Each of a drone's four motors needs a fixed core that carries stator and bearings; that makes 400 a year. Take its mounting face as z = 0, up positive, in mm: below it is a 20 pilot hole 4.1 deep, and four M3 screws come up on a 30 circle. The stator, 38 bore and 8 high, starts at z = 7.5, and its windings hang down to z = 5. Two bearings, 8 x 16 x 5, sit 8.5 apart on a shaft whose bell turns above z = 16, with a boss 10.4 across reaching down to the upper bearing at z = 14.5; the bell's magnet ring, 71.5 across, comes down to z = 6. Motor leads leave through a 10 hole, 26 from the axis and midway between two of the screws. The rotor lifts with 60 N and twists with 1.7 N m, outdoors in light rain.

The two bearings must share one axis, or they run under strain. So both sit in one 16.02 mm bore, turned in 6061 in one chucking with the pilot; the stator's seat follows in the second.

The bore is 18.5 mm long, which holds both bearings and the space between them. At its top a lip 1 mm thick narrows it to 14 mm. The bearings are bonded in; should the bond fail, lift pushes the upper one against this lip, where 60 N over π × 16 × 1 mm is 1.2 MPa, so the rotor stays on. The bell's boss passes through it freely.

A 41 mm step sets the stator's height. The flange below is 4.5 mm thick, 0.5 mm clear of the windings. Outside the screws it carries little, so twelve 10 mm holes lighten it, and one of them passes the leads. The four M3 threads are 7 mm deep.

CAD program (CadQuery, mm):

```python
"""Motor base."""

import math
import cadquery as cq

TAP_DRILL = {2: 1.6, 2.5: 2.05, 3: 2.5, 4: 3.3}
SEAT_D = 69
LEAD_R = 26
LEAD_D = 10
BEARING = (8, 16, 5)
BEARING_BOND = 0.02
SPIGOT, FLANGE_T, FLANGE_D = (20, 4), 4.5, 70.5
STACK_Z = 7.5
STACK_H = 8
STATOR_BORE = 38
STATOR_STEP = 41
LIP_D = 14
LIP_T = 1
MOTOR_PCD, MOTOR_VENTS, MOTOR_CORES = 30, 12, (28, 6)
STACK_TOP = STACK_Z + STACK_H
BEARING_TOP = STACK_TOP - LIP_T


def polar(radius, angle):
    return radius * math.cos(math.radians(angle)), radius * math.sin(math.radians(angle))


def lathe_face(points):
    """Half the section of a round piece, from (diameter, place along the axis)."""
    return cq.Workplane("XZ").polyline([(d / 2, s) for d, s in points]).close()


MOTOR_SCREWS = [polar(MOTOR_PCD / 2, a) for a in (45, 135, 225, 315)]
MOTOR_TAP = 7
MOTOR_BASE_UNDER = [(SPIGOT[0] - 0.85, -SPIGOT[1]), (SPIGOT[0] - 0.05, 0.4 - SPIGOT[1]), (SPIGOT[0] - 0.05, 0), (SEAT_D, 0), (FLANGE_D, 1.5), (FLANGE_D, FLANGE_T)]
MOTOR_BASE_TOP = [(STATOR_BORE - 1.05, STACK_TOP), (STATOR_BORE - 0.05, STACK_TOP - 0.5), (STATOR_BORE - 0.05, STACK_Z), (STATOR_STEP, STACK_Z), (STATOR_STEP, FLANGE_T)]
MOTOR_BASE_BORE = [(BEARING[1] + 0.6, -SPIGOT[1]), (BEARING[1] + BEARING_BOND, 0.3 - SPIGOT[1]), (BEARING[1] + BEARING_BOND, BEARING_TOP), (LIP_D, BEARING_TOP), (LIP_D, STACK_TOP)]  # seat for two bearings 688

base = lathe_face(MOTOR_BASE_UNDER + MOTOR_BASE_TOP[::-1] + MOTOR_BASE_BORE[::-1]).revolve(360, (0, 0, 0), (0, 1, 0))

# lightening holes; one passes the leads
vents = cq.Workplane("XY").polarArray(LEAD_R, 0, 360, MOTOR_VENTS).circle(LEAD_D / 2).extrude(FLANGE_T)
cores = cq.Workplane("XY").polarArray(MOTOR_CORES[0] / 2 + 0.5, 0, 360, 4).circle(MOTOR_CORES[1] / 2).extrude(STACK_TOP)
screws = cq.Workplane("XY").pushPoints(MOTOR_SCREWS).circle(1.5).extrude(MOTOR_TAP)
taps = cq.Workplane("XY").pushPoints(MOTOR_SCREWS).circle(TAP_DRILL[3] / 2).extrude(STACK_TOP)

result = base.cut(vents).cut(cores).cut(screws).cut(taps)
```
